- Joins an aluminium belt pulley to a keyed shaft, and keeps the belt from running off the pulley's outer side.
- Used at both ends of a belt stage, so 600 a year for 300 products.
- Datum: the pulley's outer face.
- Shaft: 16 mm, its end 7.5 behind the datum. The stop lies 39.5 behind the datum: a bearing's inner ring on one shaft, a shoulder on the other. Round-ended key, 5 wide and 28 long, standing 2 mm out.
- Pulley: 26 mm bore in a 9 mm web; six M4 threads on a 37 circle.
- Belt: 68.6 across its back on the pulley. The housing leaves a 73 mm circle.
- At one end the sleeve turns inside a fixed 28 mm bore.
- Torque: 24.7 N m at the peak, reversing. An end screw clamps the sleeve against the stop.

The key decides the material. 24.7 N m at 8 mm radius is 3,090 N on 23 x 2 mm of key flank: 67 MPa, hammering both ways at every reversal. C45 takes that for good, where a soft hub would slowly open up.

It is turned in one piece with its disc, then drilled, broached and blackened. The tube is 39.5 long to reach the stop. At 26 outside it fits the pulley's bore and keeps 1 mm all round inside the fixed 28 bore. Over the keyway 2.4 mm of wall remains.

The disc, 70 x 3, does two jobs. It takes six M4 screws into the pulley's web, 220 N each at the peak, and its rim stands 0.7 mm above the belt's back as the outer guide flange. The rim is bevelled toward the belt and has 1.5 mm to the housing.

CAD program (CadQuery, mm):

```python
"""Pulley sleeve. The transfer pulley's steel hub and outer flange; its key bears 67 MPa at the peak torque."""

import cadquery as cq

CLEAR = {3: 3.4, 4: 4.5, 5: 5.5, 6: 6.6}
LEAD_IN = 0.5
POCKET_W = 47
FIT = 0.03
BEARING_W = 12
BEARING_Y = POCKET_W / 2
BEARING_END = BEARING_Y + BEARING_W
STUB_D = 16
STUB_KEY = (5, 28, 3, 2.3, 5)
TRANSFER_PULLEY_W = 27
TRANSFER_Y = 48
DISC_D, DISC_T, SLEEVE_D, SLEEVE_SCREW_R, SLEEVE_SCREWS = 70, 3, 26, 18.5, 6


def turned(points):
    """Revolves (radius, z) points about z."""
    return cq.Workplane("XZ").polyline(points).close().revolve(360, (0, 0, 0), (0, 1, 0))


def keyway(bore, key, end, start=0):
    """A hub's keyway toward +x."""
    return cq.Workplane("XY", origin=(0, 0, start)).box(
        bore / 2 + key[3], key[0], end - start, centered=(False, True, False)
    )


def bore_outline(d, length):
    """(radius, z) of a bore with a lead-in at each end."""
    return [(d / 2 + LEAD_IN, 0), (d / 2, LEAD_IN), (d / 2, length - LEAD_IN), (d / 2 + LEAD_IN, length)]


def rim(d, thickness):
    """(radius, z) of the rim of a belt flange on z = 0, bevelled toward the belt."""
    return [(d / 2 - LEAD_IN, 0), (d / 2, LEAD_IN), (d / 2, thickness)]


SLEEVE_Y = TRANSFER_Y + TRANSFER_PULLEY_W
SLEEVE_L = SLEEVE_Y - BEARING_END
SLEEVE_OUTLINE = [((SLEEVE_D - FIT) / 2 - LEAD_IN, -SLEEVE_L), ((SLEEVE_D - FIT) / 2, LEAD_IN - SLEEVE_L), ((SLEEVE_D - FIT) / 2, 0), *rim(DISC_D, DISC_T)]
SLEEVE_BORE = [(r, z - SLEEVE_L) for r, z in bore_outline(STUB_D, SLEEVE_L + DISC_T)]

result = (
    turned(SLEEVE_OUTLINE + SLEEVE_BORE[::-1])
    .cut(keyway(STUB_D, STUB_KEY, DISC_T, -SLEEVE_L))
    .copyWorkplane(cq.Workplane("XY", origin=(0, 0, DISC_T)))
    .polarArray(SLEEVE_SCREW_R, 180 / SLEEVE_SCREWS, 360, SLEEVE_SCREWS)
    .hole(CLEAR[4], DISC_T)
)
```
